Below the main breaker of a 480 V generator set, each phase needs a short conductor that carries the customer's cable, so that the cable does not hang on the breaker alone.

- Datum: the axis of the breaker's terminal bolt, M10, on its vertical contact face.
- The terminal lies in a recess 34 mm wide, closed 18 mm above the axis and open below.
- An insulator with an M10 thread stands 78 mm below the axis. Its end is flush with the contact face, and its body is 40 mm in diameter.
- Below the insulator, the customer bolts on a lug for a standard 30 mm wide bar end, with two M10 bolts 30 mm apart. Their nuts go behind the conductor.
- The three phases stand at 45 mm centres, with at least 8 mm of air between them.
- 301 A continuous; the cable may pull with 40 N in any direction.
- Damp air, outdoor enclosure.
- 450 a year.

Terminal and insulator are flush, so this is a flat strip without a bend: copper ETP, 180 × 30 × 6 mm, cut with four 11 mm holes and left bare. Customers should clean and grease the joints when they remake them.

The 30 mm width suits the lug and the 34 mm recess, and leaves 15 mm between phases. The current density is 301 / 180 = 1.7 A/mm², and 301 / 114 = 2.6 across a hole.

The top ends 15 mm above the terminal bolt, 3 mm short of the recess's end. The second hole, 78 mm down, fixes the bar to the insulator. On the terminal bolt alone, a turn of 3° would swing the foot 9 mm and leave only 6 mm of air to the next phase.

The lug holes follow at 120 and 150 mm. That puts the upper nut about 13 mm clear of the insulator's body. A pull of 40 N midway between them acts 57 mm below the insulator: 40 × 57 / 114 mm³ = 20 MPa at its bolt hole.

The part in build123d (millimetres):

```python
"""Load bar."""

from build123d import *

X, Y, Z = (1, 0, 0), (0, 1, 0), (0, 0, 1)
ADD = Mode.ADD
CUT = Mode.SUBTRACT
O = (0, 0)


def grid(us, vs):
    return [(u, v) for u in us for v in vs]


def about(middle, half):
    return middle - half, middle + half


BAR_W = 30
BAR_T = 6
LOAD_BAR_L = 165
LOAD_STAY_DZ = 78


def station(axis, at):
    return {X: Plane.YZ.offset(at), Y: Plane.XZ.offset(-at), Z: Plane.XY.offset(at)}[axis]


def outline(corners):
    """A sketch through corners (u, v) or (u, v, radius)."""
    face = Face(Wire.make_polygon([c[:2] for c in corners]))
    for u, v, radius in (c for c in corners if len(c) > 2 and c[2]):
        face = face.fillet_2d(radius, [face.vertices().sort_by_distance((u, v, 0))[0]])
    return face if face.normal_at().Z > 0 else -face


def rect(us, vs, r=0):
    return outline([(us[0], vs[0], r), (us[1], vs[0], r), (us[1], vs[1], r), (us[0], vs[1], r)])


def disc(d, centre=O):
    return Face(Wire.make_circle(d / 2, Plane((*centre, 0))))


def pad(axis, span, *sketches, mode=ADD):
    """Extrudes the sketches along the axis over one span (from, to), or over each of a list."""
    spans = span if isinstance(span, list) else [span]
    extrude([station(axis, min(s)) * face for s in spans for sketch in sketches for face in sketch.faces()], abs(spans[0][1] - spans[0][0]), dir=axis, mode=mode)


def boss(axis, span, d, *centres, mode=ADD):
    pad(axis, span, *(disc(d, c) for c in centres or [O]), mode=mode)


def bore(axis, span, d, *centres):
    boss(axis, span, d, *centres, mode=CUT)


with BuildPart() as p:
    pad(Y, (0, BAR_T), rect(about(0, BAR_W / 2), (-LOAD_BAR_L, 15)))
    bore(Y, (0, BAR_T), 11, *grid([0], (0, -LOAD_STAY_DZ, 45 - LOAD_BAR_L, 15 - LOAD_BAR_L)))

result = p.part
```
